A control cabinet of about 70 kg hangs on the ends of a gantry's two box girders, and two level bars carry it. The girders' closed ends are each 317.5 mm wide, with a 740 mm gap between them. From the middle of that gap, the cabinet's M10 bolts lie 540 mm to each side, one pair to a bar, and reach 12.2 mm beyond the cabinet's back. The girders' end plates must not be drilled, as the boxes are sealed against acid fumes. Design the bar; 24 are needed a year.

The bolts lie right in front of the girders' end plates, where no nut can be reached and no hole is allowed. So the bar itself holds the thread. It is 12.7 mm thick, and the bolts end half a millimetre short of the end plate while using 12 mm of thread, more than their own diameter.

The bar is 1335 mm long. The girders measure 1375 mm over their outer sides, so each end stops 20 mm short and leaves a ledge for the weld. It is 60 mm high, which gives 25 mm of steel above and below each M10 hole.

Each bar carries about 350 N, and its bolts stand over the girders rather than over the gap, so bending does not decide anything. It is laser-cut from S235, then drilled and tapped at two places, and painted after welding.

The model, in build123d:

```python
"""Cabinet bar."""

from build123d import *

T13 = 12.7
GIRDER_W = 317.5
GIRDER_GAP = 740
CABINET_BOLT = (540, 190)
SIDES = (-1, 1)


def plate(width, height, thickness, holes=(), corner=0):
    """A rectangular plate about the origin; holes: (diameter, centres) for each size."""
    with BuildPart() as blank:
        with BuildSketch():
            RectangleRounded(width, height, corner) if corner else Rectangle(width, height)
            for diameter, centres in holes:
                with Locations(*centres):
                    Circle(diameter / 2, mode=Mode.SUBTRACT)
        extrude(amount=thickness)
    return blank.part


length = GIRDER_GAP + 2 * GIRDER_W - 40

result = plate(length, 60, T13, [(10, [(side * CABINET_BOLT[0], 0) for side in SIDES])])
```
